- Seals a flap that shuts off the suction in a square air trunk, so that a gripper lets its load go.
- Trunk: 192 mm square inside, corner radius 4 mm.
- Datum: the flap's turning axis, through the trunk's middle. The flap is 189 mm square and 3 mm thick. The seal lies on its outer face, 9 mm from the axis.
- Two M5 screw heads, 8.5 mm across and 5 mm high, stand on that face, 60 mm to either side of the middle along the axis.
- At both ends of the axis a bearing collar, 24 mm across, begins 94.5 mm from the middle and turns with the flap.
- Motion: 90° each way, once per layer, by a 5 N m actuator.
- Pressure difference 0.12 bar; cardboard dust.
- 300 a year.

The flap leaves 1.5 mm of gap all round, and this piece has to close it without jamming. Its edge must touch the trunk but give way easily, so I use 3 mm cellular rubber sheet.

At 192.6 mm square it is 0.3 mm larger than the trunk on every side, with corners of 4.3 mm to match. Because it lies off the axis, its far edge swings on a larger radius: √(96.3² + 12²) = 97 mm against the trunk's 96. The rubber must squash by 1 mm in passing. A solid rubber would drag far more; this one should take about 2 N m of the actuator's 5, which needs testing.

Two 12 mm holes clear the screw heads. At 9 mm from the axis the collars are still 15.9 mm wide, so each of those edges has a notch 16 mm wide.

It is laser cut flat and glued to the flap.

The model, in OpenSCAD:

```openscad
// Flap seal. Its edge wipes the trunk; it is notched round the two bearing collars.
//
// The face at z = 0 is glued to the flap; the flap's turning axis runs along y, at z = -9.

$fn = 96;

INLET = [200, 4, 280];
FLAP = [189, 189, 3];
FLAP_SCREWS = [-60, 60];
FLAP_SEAL = 3;  // a cellular rubber sheet under the flap, so much larger than the trunk's bore all round; it should drag with about 2 N m, which needs testing
FLAP_LIP = 0.3;

wide = INLET[0] - 2 * INLET[1] + 2 * FLAP_LIP;

module centred(size, radius) {
    offset(r = radius)
        square([size[0] - 2 * radius, size[1] - 2 * radius], center = true);
}

linear_extrude(FLAP_SEAL)
    difference() {
        centred([wide, wide], INLET[1] + FLAP_LIP);

        for (y = FLAP_SCREWS)
            translate([0, y])
                circle(d = 12);

        for (k = [-1, 1])
            translate([0, k * (FLAP[1] / 2 + 2)])
                square([16, 4], center = true);
    }
```
